Holder for a painted handset while screws are driven into it; 300 a year. Datum: the handset's axis, y rearward from the middle of the fixture plate below; left and right as seen from the front.
1. The axis lies 33 above the mounting face.
2. Handset: round body 38 across, y −72 to 47, end edges rounded 4.8. Behind it a neck reaches 9 below the axis, with a 19 radius underside, and runs out at the rear. In front, from y −98 forward, a tail 20 wide reaches 11 below the axis, and 20 below as far as y −132. Between tail and body nothing reaches lower than 3 below.
3. It drops in from above and must not be scratched.
4. A clamp presses down at y −5 with up to 202 N.
5. M5 screws come from below, 10 mm into the holder: 29 either side of the axis, y −125, 0 and 120.
6. Room: 45 from the axis on the left, 55 on the right; y ±160. On the right, at y −78 and 70, two screws of the fixture plate sit in 7.5 mm counterbores, 43.5 from the axis; a key must reach them from above.

Acetal doesn't scratch paint as a metal would, and mills cleanly without a finish. At 300 a year, and with the shape tied to one handset, milling from a block is right.

The block is 78 wide and 33 high, from y −149 to 140, so its top lies at the handset's axis. The body sits in a half-round of 19.2 radius about a line 0.2 above that axis, which nothing undercuts. A ball mill makes the 4.8 mm end roundings. Under the half-round remain 14 mm for the clamp's 202 N.

The neck's channel runs back to y 100, where the top steps down below it, and the tail's slot runs out at the front. The top is stepped down by 3.2, 7 and 10 mm in three places; a 2.8 mm wall ends the body's seat at y 47.2. An ear 10 × 22 stands out on the right near the rear, to 49 from the axis.

Six M5 threads, 13 deep, start in the underside, outside the half-round.

Cut to the handset's own sizes, the holder would have no play: a handset slightly over size would bind, and its paint be rubbed. So the half-round leaves 0.2 at each side and end of the body, which rests on its bottom with the axis at 33.2 − 19.2 + 19 = 33. The neck's channel, also of 19.2 radius, reaches 9.2 below the axis, and the 3.2 mm step leaves 0.2 under what lies between tail and body. The tail's slot is 20.4 wide, 11.2 deep and, in its deep part, 20.2. Its 4 mm corners would foul a square-edged tail at y −98 and −132, so the slot starts at y −94, and its deep part reaches to y −136.

The model, in build123d:

```python
"""Left nest. The handset's axis lies at x = 24.5, z = 33; z = 0 is the mounting face. The sizes below are the right nest's, which is mirrored at the end."""

import math
from functools import cache
from build123d import *

UP = (0, 0, 1)
DOWN = (0, 0, -1)
RIGHT = (1, 0, 0)
BACK = (0, 1, 0)
FORE = (0, -1, 0)


def grid(xs, ys):
    return [(x, y) for x in xs for y in ys]


def pair(half, middle=0):
    return middle - half, middle + half


PITCH = {3: 0.5, 4: 0.7, 5: 0.8, 6: 1, 8: 1.25}
TAP_DRILL = {3: 2.5, 4: 3.3, 5: 4.2, 6: 5, 8: 6.8}
NEST_X = -24.5
NEST_W = 78
NEST_Y = (-149, 140)
NEST_H = 33
NEST_EAR, NEST_SCREWS = (10, 106, 128), grid(pair(29, NEST_X), (-125, 0, 120))
PLAY = 0.2  # round the handset; the sizes below include it
NOTCH_W, NOTCH_DEEP, POCKET_Y, POCKET_DEEP = 20.4, 11.2, (-136, -94), 20.2  # the 4 mm corners lie beyond the tail's ends
CRADLE_R, CRADLE_Y, CRADLE_BLEND, NECK_DEEP = 19.2, (-72.2, 47.2), 4.8, 9.2  # a wall of 2.8 stands between the cradle and the relief behind it
RELIEFS = ((-118, -15, 3.2), (50, 66, 7), (100, NEST_Y[1], 10))  # from, to, depth


def on_z(z, points):
    return [(x, y, z) for x, y in points]


def facing(points, out):
    return [Plane(p, z_dir=out).location for p in points]


def block(xs, ys, zs, mode=Mode.ADD):
    with Locations((min(xs), min(ys), min(zs))):
        Box(*(abs(b - a) for a, b in (xs, ys, zs)), align=Align.MIN, mode=mode)


def cut(xs, ys, zs):
    block(xs, ys, zs, Mode.SUBTRACT)


def boss(points, out, d, height):
    with Locations(*facing(points, out)):
        Cylinder(d / 2, height, align=(Align.CENTER, Align.CENTER, Align.MIN))


def drilled(points, out, d, depth):
    """Holes from the points on a face whose normal is out."""
    with Locations(*facing(points, out)):
        Cylinder(d / 2, depth, align=(Align.CENTER, Align.CENTER, Align.MAX), mode=Mode.SUBTRACT)


def tapped(points, out, m, depth):
    """Blind threads: the tap drill goes three pitches further."""
    drilled(points, out, m, depth)
    drilled(points, out, TAP_DRILL[m], depth + 3 * PITCH[m])


def plane_across(axis, at):
    return {"x": Plane.YZ.offset(at), "y": Plane.XZ.offset(-at), "z": Plane.XY.offset(at)}[axis]


def along(axis, sketch, span, mode=Mode.ADD):
    extrude(sketch, span[1] - span[0], dir={"x": RIGHT, "y": BACK, "z": UP}[axis], mode=mode)


def prism(axis, corners, span, mode=Mode.ADD):
    """An outline across the axis, extruded over span; a corner's third number is its radius."""
    with BuildSketch(plane_across(axis, span[0])) as outline:
        Polygon(*[c[:2] for c in corners], align=None)
        for r in sorted({c[2] for c in corners if c[2:]}):
            fillet([v for v in outline.vertices() if any(c[2:] == (r,) and math.dist(c[:2], (v.X, v.Y)) < 1e-6 for c in corners)], r)
    along(axis, outline.sketch, span, mode)


def pads(axis, middles, size, radius, span, mode=Mode.ADD, turn=0):
    """Rounded rectangles, or slots where the radius is half the width."""
    with BuildSketch(plane_across(axis, span[0])) as outline:
        with Locations(*middles):
            if 2 * radius < min(size):
                RectangleRounded(*size, radius, rotation=turn)
            else:
                SlotOverall(max(size), min(size), rotation=turn + 90 * (size[1] > size[0]))
    along(axis, outline.sketch, span, mode)


def windows(axis, middles, size, radius, span, turn=0):
    pads(axis, middles, size, radius, span, Mode.SUBTRACT, turn)


def nest_outline():
    (inner, outer), (ear, start, end) = pair(NEST_W / 2, NEST_X), NEST_EAR
    return [(outer, NEST_Y[0], 2), (outer, NEST_Y[1], 2), (inner, NEST_Y[1], 2), (inner, end, 7), (inner - ear, end, 2), (inner - ear, start, 2), (inner, start, 7), (inner, NEST_Y[0], 2)]


@cache
def make_right_nest():
    with BuildPart(mode=Mode.PRIVATE) as cradle:
        boss([(NEST_X, CRADLE_Y[0], NEST_H + PLAY)], BACK, 2 * CRADLE_R, CRADLE_Y[1] - CRADLE_Y[0])  # the handset rests on the bottom, its axis at NEST_H
        fillet(cradle.edges().filter_by(GeomType.CIRCLE), CRADLE_BLEND)
    with BuildPart() as nest:
        prism("z", nest_outline(), (0, NEST_H))
        for start, end, deep in RELIEFS:
            cut(pair(NEST_W, NEST_X), (start, end), (NEST_H - deep, NEST_H))
        windows("z", [(NEST_X, NEST_Y[0])], (NOTCH_W, 2 * (POCKET_Y[1] - NEST_Y[0])), 4, (NEST_H - NOTCH_DEEP, NEST_H))
        windows("z", [(NEST_X, sum(POCKET_Y) / 2)], (NOTCH_W, POCKET_Y[1] - POCKET_Y[0]), 4, (NEST_H - POCKET_DEEP, NEST_H))
        add(cradle.part, mode=Mode.SUBTRACT)
        drilled([(NEST_X, CRADLE_Y[1] - 2 * CRADLE_BLEND, NEST_H + CRADLE_R - NECK_DEEP)], FORE, 2 * CRADLE_R, NEST_Y[1])
        tapped(on_z(0, NEST_SCREWS), DOWN, 5, 13)
    return nest.part


@cache
def make_left_nest():
    with BuildPart() as nest:
        add(mirror(make_right_nest(), Plane.YZ, mode=Mode.PRIVATE))
    return nest.part


result = make_left_nest()
```
